A drone's folding arm is a channel, open below, with a motor at its end. This part closes it and is also the landing foot. Datum: hinge axis at the closed arm's underside, x outward, z up.

- The arm's rim lies at z 3.1: 8.2 wide about y 0, channel 6.2 wide, ending in a cup of radius 9.6 at x 72.5.
- Arm screws: 1.2 mm thread-forming, at x 21.7 and 53.9, y ±2.05.
- Motor screws: M1.4 x 4 with 2.5 mm heads, at (73.75, ±5.87). They pass a web of the arm at z 7.1 to 8.3 into a base 1.9 thick.
- The floor is at z -5; a landing pushes 15 N upward near x 77.
- The craft's body sweeps close under the arm, up to z 2.8, as far out as a line from (14, 4.1) to (8.9, -4.1). The wires there must still be covered.
- Needed: 100,000 a year.

The foot's push must reach the motor end of the arm without bending a thin lid. I make cover and foot one piece in PA6-GF30, injection moulded: a tray with a 1 mm floor and 1.1 mm sides, and a stub foot 5 mm high centred at x 76.8, directly under the motor's cup.

Two posts rise from the tray to z 7.1. The motor screws' heads sit inside them at z 6, so each screw clamps cover, arm and motor together and has 1.7 mm left for the thread. Pads across the tray carry the four arm screws, whose heads are sunk to z 1.9.

Near the hinge the tray stops on a slant, from (15.8, 4.1) to (9, -4.1), to pass the body. From there a tongue 1 mm thick runs on inside the channel, above z 3.1, and hides the wires.

The foot is hollowed from above and below, which leaves a 1.2 mm web between. A solid block would sink and cool slowly.

CAD program (CadQuery, mm):

```python
"""Rear right cover."""

import math
import cadquery as cq

WALL = 1.2  # the arm's web under the motor
THIN, RIM = 1.0, 1.1  # the tray's floor, the tongue, the foot's walls and the arm's sides; and the tray's sides
DRAFT = 0.6
TAP = {1.2: (0.95, 1.4, 2.5), 1.4: (1.1, 1.6, 2.9)}  # thread-forming screws: pilot, clearance hole, counterbore
REAR = dict(hinge=(25, 38.3, 5), length=72.5, screws=(21.7, 53.9), mark=38, cover_from=(15.8, 9))
ARM_W, ARM_SPLIT, ARM_SCREW_Y, ARM_SCREW_Z = 8.2, 3.1, 2.05, 1.9
CUP_R = 9.6
SEAT_Z = 8.3
CUP_BLEND = 3
LEG_BLEND = 0.6
KNUCKLE_R = 5.3
STUB_LEG = ((4.3, 6.6, 9), (4.3, 5.8, 8.4))  # at the top and at the floor: distance out from the motor, thickness, width
MOTOR_HOLES = [(6 * math.cos(math.radians(78)), side * 6 * math.sin(math.radians(78))) for side in (1, -1)]  # M1.4 on a 12 circle
MOTOR_SCREW_Z = SEAT_Z - 2.3
MOTOR_HEAD = (2.5, 0.8)


def lean(height, draft=DRAFT):
    return abs(height) * math.tan(math.radians(draft))


def pegs(points, root, tip, d, draft=DRAFT):
    """Drafted bosses or core pins along z, d across at their tips."""
    return (
        cq.Workplane("XY", origin=(0, 0, root))
        .pushPoints(points)
        .circle(d / 2 + lean(tip - root, draft))
        .extrude(tip - root, taper=draft)
    )


def rib(x0, x1, y0, y1, root, tip, r=0, draft=DRAFT):
    """A drafted rib or pocket along z, with these sizes at its tip."""
    grow = lean(tip - root, draft)
    plan = cq.Sketch().rect(x1 - x0 + 2 * grow, y1 - y0 + 2 * grow)
    if r:
        plan = plan.vertices().fillet(r + grow).reset()
    return (
        cq.Workplane("XY", origin=((x0 + x1) / 2, (y0 + y1) / 2, root))
        .placeSketch(plan)
        .extrude(tip - root, taper=draft)
    )


def leg_body(arm, inset, top, bottom):
    """The stub between two heights: flat toward the hinge, round outside."""
    upper, lower = STUB_LEG
    plans = []
    for z in (top, bottom):
        out, thick, wide = (a + (b - a) * -z / arm["hinge"][2] for a, b in zip(upper, lower))
        x0, x1, half = -thick / 2 + inset, thick / 2 - inset, wide / 2 - inset
        plan = (
            cq.Workplane("XY", origin=(arm["length"] + out, 0, z))
            .moveTo(x1 - 0.2 * half, half)
            .lineTo(x0, half)
            .lineTo(x0, -half)
            .lineTo(x1 - 0.2 * half, -half)
            .threePointArc((x1, 0), (x1 - 0.2 * half, half))
            .close()
            .val()
        )
        plans.append(plan.fillet2D(1.4 - inset, plan.Vertices()))
    return cq.Workplane(obj=cq.Solid.makeLoft(plans, True))


def cover_plan(arm, inset):
    (x0, x1), half, length = arm["cover_from"], ARM_W / 2 - inset, arm["length"]
    end = inset * (math.hypot(ARM_W, x0 - x1) / ARM_W)
    slant = inset * (x0 - x1) / ARM_W
    start, finish = (x0 + end - slant, -half), (x1 + end + slant, half)

    # blends between the arm's sides and the cup
    cup, blend = CUP_R - inset, CUP_BLEND + inset
    back = math.sqrt((cup + blend) ** 2 - (half + blend) ** 2)
    blend_x = length - back
    cup_x = length - back * cup / (cup + blend)
    cup_y = (half + blend) * cup / (cup + blend)

    plan = (
        cq.Workplane("XY", origin=(0, 0, ARM_SPLIT))
        .moveTo(*start)
        .lineTo(blend_x, -half)
        .tangentArcPoint((cup_x, -cup_y), relative=False)
        .threePointArc((length + cup, 0), (cup_x, cup_y))
        .tangentArcPoint((blend_x, half), relative=False)
    )
    if inset:
        plan = plan.lineTo(*finish)
    else:
        along = 1.3 / math.hypot(ARM_W, x0 - x1)
        plan = plan.lineTo(x1 + 1.3, half).lineTo(x1 + along * (x0 - x1), half - along * ARM_W)
    return plan.close()


def left_cover(arm):
    floor = -arm["hinge"][2]
    out, thick, wide = STUB_LEG[1]
    sole = arm["length"] + out
    arm_screws = [(x, way * ARM_SCREW_Y) for x in arm["screws"] for way in (1, -1)]
    motor_screws = [(arm["length"] + x, y) for x, y in MOTOR_HOLES]
    mark = [(arm["mark"], 0)]

    cover = cover_plan(arm, 0).extrude(-ARM_SPLIT, taper=DRAFT).faces("<Z").edges().fillet(0.8)
    cover = cover.union(leg_body(arm, 0, 0.7, floor))
    leg_root = cover.faces("|Z").faces(">Z[1]").val().innerWires()[0]
    cover = cover.newObject(leg_root.Edges()).fillet(LEG_BLEND)

    # the tray and the inside of the leg
    cover = cover.cut(cover_plan(arm, RIM).extrude(THIN - ARM_SPLIT, taper=DRAFT))
    cover = cover.cut(leg_body(arm, THIN, THIN, 2.4 + floor))
    cover = cover.cut(
        rib(sole - thick / 2 + THIN, sole + thick / 2 - THIN - 0.3, -wide / 2 + THIN, wide / 2 - THIN, floor, floor + 1.2, 0.8, 3)
    )  # hollow sole

    # pads for the arm's screws and posts under the motor
    for x in arm["screws"]:
        cover = cover.union(rib(x - 2.2, x + 2.2, -ARM_W / 2 + 0.5, ARM_W / 2 - 0.5, THIN / 2, ARM_SPLIT))
    cover = cover.union(pegs(motor_screws, THIN / 2, SEAT_Z - WALL, MOTOR_HEAD[0] + 2.15))

    cover = (
        cover.cut(pegs(arm_screws, -1, ARM_SCREW_Z, TAP[1.2][2]))
        .cut(pegs(motor_screws, -1, MOTOR_SCREW_Z, MOTOR_HEAD[0] + 0.2))
        .cut(pegs(arm_screws, 0, ARM_SPLIT, TAP[1.2][1], 0))
        .cut(pegs(motor_screws, 0, SEAT_Z, TAP[1.4][1] - 0.1, 0))
    )

    cover = cover.union(pegs(mark, THIN / 2, THIN + 0.3, 3))
    cover = cover.cut(pegs(mark, -1, 0.25, 1.6, 20))  # dimple

    x0, x1 = arm["cover_from"]
    half = ARM_W / 2 - THIN - 0.15  # tongue that closes the channel where the craft's body passes under it
    tongue = (
        cq.Workplane("XY", origin=(0, 0, ARM_SPLIT))
        .polyline([
            (KNUCKLE_R + 0.3, -half),
            (x0 - 0.4, -half),
            (x0 - 0.4, THIN - half),
            (x1 + 2.1, half),
            (KNUCKLE_R + 0.3, half),
        ])
        .close()
        .extrude(THIN, taper=DRAFT)
    )
    return cover.union(tongue)


result = left_cover(REAR).mirror("XZ")
```
